Our soldering robot blows its tip clean with an air jet, and molten solder flies off. I want a catcher that the operator lifts out and empties without tools.

It stands in an open-topped box. Datum: the tops of four legs, and the inner face of the box's rear wall. The legs are 18 and 88 mm in front of that wall, 20.5 mm either side of the middle. The side walls are 51 mm apart and rise 65 mm above the legs. An air tube runs below the leg tops.

The nozzle's mouth is 104 mm in front of the rear wall and 55 mm up, and blows backward, 20 degrees below horizontal. The iron's tip comes down from above, about 20 mm behind the mouth. The catcher must lift straight up past the nozzle.

Solder at up to 390 °C, and flux. 300 a year.

The jet falls 37 mm on its way back and strikes the rear about 18 mm above the legs, so the rear wall has to catch it. I raise that wall to 65 mm and bend its top forward by 25.5 mm. This hood turns back what splashes upward, and is the handle too. It ends well behind the iron's place.

The tray itself is 50 mm wide, leaving 0.5 mm to each side wall, and 101.5 mm long. Its front stands 102 mm from the box's rear wall, so it rises behind the nozzle. Front and sides are 27 mm high, well below the jet's mouth.

DC01 sheet, 1.5 mm thick, stands the heat of the droplets, and solder hardly wets its blackened surface. It is laser-cut, bent and welded at the corners. The bends need a notch 4 mm square in the floor at each corner. If the sides ended there too, a slit 2.5 mm wide would run from each notch to the rim, and molten drops would fall through into the box, where the air tube runs. So the sides run 2.3 mm further at each end above their bends, to 0.2 mm from front and rear, and all four corners, notches included, are welded shut, with a copper bar behind the notches to hold the melt. The welds are ground flush outside, as the side walls stand only 0.5 mm away, and blackened with the rest. The program draws the tray before welding.

The part in build123d (millimetres):

```python
"""Dross tray. It takes the jet and the dross, above the air tube, and is lifted out by its hood.

The origin is the robot's: the leg tops lie at z = 168, the inner face of the box's rear wall at y = 148, the middle between the side walls at x = -155.5. The front faces -Y.
"""

from build123d import *

X, Y, Z = (1, 0, 0), (0, 1, 0), (0, 0, 1)
SHEET = 2
BEND_R = 2
CLEANER_X, CLEANER_Y, CLEANER_Z = (-183, -128), (26, 150), (136, 233)
CLEANER_HOOD = 122
LINER_T, LINER_FRONT, LINER_FLOOR, LINER_RIM, LINER_PLAY = 1.5, 46, 168, 195, 0.5  # it lifts out behind the nozzle


def block(x, y, z, mode=Mode.ADD):
    with Locations((sum(x) / 2, sum(y) / 2, sum(z) / 2)):
        Box(abs(x[1] - x[0]), abs(y[1] - y[0]), abs(z[1] - z[0]), mode=mode)


def outline(corners):
    """A sketch through corners (a, b), or (a, b, radius) where they are rounded."""
    with BuildSketch(mode=Mode.PRIVATE) as sketch:
        Polygon(*[c[:2] for c in corners], align=None)
        for a, b, radius in (c for c in corners if len(c) == 3):
            fillet(sketch.vertices().sort_by_distance((a, b, 0))[0], radius)
    return sketch.sketch


def prism(sketch, way, span, mode=Mode.ADD):
    """Extrudes a sketch along X (drawn in y, z), Y (in x, z) or Z (in x, y)."""
    plane = {X: Plane.YZ.offset(span[0]), Y: Plane.XZ.offset(-span[0]), Z: Plane.XY.offset(span[0])}[way]
    extrude(plane * sketch, amount=span[1] - span[0], dir=way, mode=mode)


def bent(line, thickness, radius):
    """The section of bent sheet that lies to the left of a line along its outer face."""
    points = [Vector(*p) for p in line]
    ways = [(b - a).normalized() for a, b in zip(points, points[1:])]
    near, far = [], []
    for k, p in enumerate(points):
        before, after = ways[max(k - 1, 0)], ways[min(k, len(ways) - 1)]
        mitre = Vector(-(before + after).Y, (before + after).X) * (thickness / (1 + before.dot(after)))
        corner = 0 < k < len(ways)
        near.append((p.X, p.Y, radius + thickness)[: 2 + corner])
        far.append((p.X + mitre.X, p.Y + mitre.Y, radius)[: 2 + corner])
    return outline(near + far[::-1])


left, right, back = CLEANER_X[0] + SHEET + LINER_PLAY, CLEANER_X[1] - SHEET - LINER_PLAY, CLEANER_Y[1] - SHEET - LINER_PLAY
corner = LINER_T + BEND_R + 0.5
seam = 0.2  # from the sides' ends to front and rear; seams and notches are welded shut, which is not drawn
with BuildPart() as tray:
    prism(bent([(LINER_FRONT, LINER_RIM), (LINER_FRONT, LINER_FLOOR), (back, LINER_FLOOR), (back, LINER_FLOOR + corner)], LINER_T, BEND_R), X, (left + corner, right - corner))
    prism(bent([(left, LINER_RIM), (left, LINER_FLOOR), (right, LINER_FLOOR), (right, LINER_RIM)], LINER_T, BEND_R), Y, (LINER_FRONT + corner, back - corner))
    prism(bent([(back, LINER_FLOOR + corner), (back, CLEANER_Z[1]), (CLEANER_HOOD, CLEANER_Z[1])], LINER_T, BEND_R), X, (left, right))
    block((left, right), (LINER_FRONT, LINER_FRONT + LINER_T), (LINER_FLOOR + corner, LINER_RIM))
    for side in ((left, left + LINER_T), (right - LINER_T, right)):  # above their bends the sides run on to the seams
        block(side, (LINER_FRONT + LINER_T + seam, back - LINER_T - seam), (LINER_FLOOR + corner, LINER_RIM))

result = tray.part
```
